An 8.5 kg searchlight tilts between two arms ahead of its battery case, under a helicopter. This arm carries the left end of the pivot; a drive at the right end takes the tilting torque. From the case's front face, the pivot lies 190 mm ahead. M6 screws enter that face 132 mm left of the centreline, 10 and 155 mm below the pivot. The lamp's side face is 148 mm from the centreline, and its pivot screw has a 12 mm shoulder, 10 mm long, which turns in a flanged plastic bush of 14 mm outside diameter with a 4 mm shank. Hard landings bring 3 g, and rain and spray are normal. One goes on each aircraft, 30 a year.

I cut arm, strut and foot from one 4 mm plate of 5052-H32 and fold the foot inward by a single bend. The thickness matches the bush's shank, so the bush fills its hole; that hole is reamed to 14 mm after cutting.

At 3 g the arm carries 125 N, 190 mm ahead of the case, or 24 N m. The screws are 145 mm apart, so the upper one is pulled with about 165 N. It sits 22 mm inside the arm's plane. Even if only 30 mm of the foot's height resisted, the bend would see 45 MPa.

The plate is a triangle with a window: a level bar to the pivot, and a slanting strut about 30 mm wide down to the lower screw. The window saves weight where the plate would do little.

The arm's inner face is 152 mm from the centreline, which leaves the lamp 4 mm to turn freely. Paint keeps the weather off.

The part in CadQuery (millimetres):

```python
"""Left lamp arm, drawn where it sits on the aircraft: -x is ahead, -y is left, z is up.

The centreline is y = 0, the case's front face x = -169.9, and the pivot lies at x = -360, z = 505.
"""

import cadquery as cq

CLEARANCE = {3: 3.4, 4: 4.5, 5: 5.5, 6: 6.6, 8: 9, 10: 11}
POD_X = -22
POD_SIZE = (300, 400, 450)
POD_T = 2
LAMP_X = -360
LAMP_Z = 505
ARM_Y = 152
ARM_T = 4
ARM_BOLTS = ((132, 350), (132, 495))
PIVOT_HOLE = 14

WALL_X = POD_SIZE[0] / 2 - POD_T - 0.1
ARM_FOOT = POD_X - WALL_X

x, z = LAMP_X, LAMP_Z
outer_y = -(ARM_Y + ARM_T)

# The bent sheet, with an inside radius equal to its thickness
sheet = (
    cq.Workplane("XY", origin=(0, 0, 330))
    .moveTo(x - 30, outer_y)
    .lineTo(ARM_FOOT - 2 * ARM_T, outer_y)
    .tangentArcPoint((2 * ARM_T, 2 * ARM_T), relative=True)
    .lineTo(ARM_FOOT, -120)
    .lineTo(ARM_FOOT - ARM_T, -120)
    .lineTo(ARM_FOOT - ARM_T, outer_y + 2 * ARM_T)
    .tangentArcPoint((-ARM_T, -ARM_T), relative=True)
    .lineTo(x - 30, -ARM_Y)
    .close()
    .extrude(220)
)

# The arm's outline seen from the side
profile = (
    cq.Workplane("XZ")
    .polyline([
        (ARM_FOOT + 1, 330),
        (ARM_FOOT + 1, 516),
        (-198, 516),
        (-215, z + 35),
        (x - 29, z + 35),
        (x - 29, z - 35),
        (x + 18, z - 35),
        (-198, 330),
    ])
    .close()
    .extrude(200, both=True)
    .edges("|Y").filter(lambda e: e.Center().x < -300).fillet(20)
    .edges("|Y").filter(lambda e: -220 < e.Center().x < -190).fillet(8)
)

window = (
    cq.Workplane("XZ")
    .polyline([(-312, z - 22), (-200, 375), (-200, z - 22)])
    .close()
    .extrude(200, both=True)
    .edges("|Y").fillet(6)
)

bolts = (
    cq.Workplane("YZ", origin=(ARM_FOOT, 0, 0))
    .pushPoints([(-y, h) for y, h in ARM_BOLTS])
    .circle(CLEARANCE[6] / 2)
    .extrude(-ARM_T)
)

pivot = (
    cq.Workplane("XZ")
    .moveTo(x, z)
    .circle(PIVOT_HOLE / 2)
    .extrude(200, both=True)
)

result = sheet.intersect(profile).cut(window).cut(bolts).cut(pivot)
```
